The laminated core of an oil-filled transformer must be earthed at one point only, by a conductor from its upper yoke to the painted steel clamp in front; it carries just a small charging current, in oil at up to 100 °C. The datum is an M10 thread in the clamp's flat top: 93 mm behind it lies the upright joint between two packets of core sheets, which are pressed together when the clamps are tightened, and the front packet's top edge is 15 mm below the clamp's top. The bolt's flange is 21 mm across, and 100 conductors are needed a year.

To touch the core without drilling it, the strap slips between two packets and is squeezed there by the clamps. It is an L of soft copper strip, 30 mm wide and 0.5 mm thick, cut and bent once.

One leg reaches 110 mm below the clamp's top. The packet begins 15 mm down, so 95 mm is gripped, and each face has 95 × 30 = 2,850 mm² of contact. The strip is thin so that it parts the sheets by only half a millimetre; its 15 mm² section is still plenty for a charging current.

The other leg lies flat on the clamp. It has an 11 mm hole for the M10 bolt and runs 18 mm past the hole's centre, so the 21 mm flange bears fully on copper. The clamp's paint must be taken off under this leg before it is bolted down, or the earth hangs on the bolt's thread alone. The bend has a 2 mm inside radius, gentle for strip this thin. Copper ETP conducts well and beds down under pressure.

CAD program (build123d, mm):

```python
"""Core earth strap."""

from functools import cache
from build123d import *

CLEAR = {5: 5.5, 6: 6.6, 8: 9, 10: 11, 12: 14, 16: 18, 20: 22, 24: 26}  # clearance holes
CORE_STEPS = ((320, 40), (290, 78), (250, 107), (190, 134), (120, 153))
ROD_Y = 200
EARTH_STRAP_W = 30
EARTH_STRAP_T = 0.5
EARTH_STRAP_DROP = 110
STRIP_BEND_R = 2
FRONT = Rot(90, 0, 0)  # a piece's z looks at the viewer, its y is up
REAR, LEFT, RIGHT = (Rot(0, 0, angle) * FRONT for angle in (180, -90, 90))


def up(z):
    return Pos(0, 0, z)


def stub(d, length, place, mode=Mode.ADD):
    """Adds a round boss that stands on any place of the open part."""
    with Locations(place):
        Cylinder(d / 2, length, align=(Align.CENTER, Align.CENTER, Align.MIN), mode=mode)


def drill(d, depth, place):
    stub(d, depth, place, Mode.SUBTRACT)


def folded(points, t, r, length):
    """Bent sheet along z; its inside runs anticlockwise through the points, with bends of radius r."""
    with BuildPart() as part:
        with BuildSketch():
            with BuildLine():
                FilletPolyline(*points, radius=r)
                offset(amount=t, side=Side.RIGHT)
            make_face()
        extrude(amount=length, dir=(0, 0, 1))
    return part.part


EARTH_STRAP_LINE = [(ROD_Y - CORE_STEPS[2][1] - EARTH_STRAP_T, -EARTH_STRAP_DROP), (ROD_Y - CORE_STEPS[2][1] - EARTH_STRAP_T, 0), (-18, 0)]


@cache
def make_core_earth_strap():
    """Drawn on its side: y is up from the clamp's top, x runs back from the thread's axis to the core, and z runs across the strip from its edge, 15 beside that axis."""
    with BuildPart() as part:
        add(folded(EARTH_STRAP_LINE, EARTH_STRAP_T, STRIP_BEND_R, EARTH_STRAP_W))
        drill(CLEAR[10], EARTH_STRAP_T, up(EARTH_STRAP_W / 2) * REAR)
    return part.part


result = make_core_earth_strap()
```
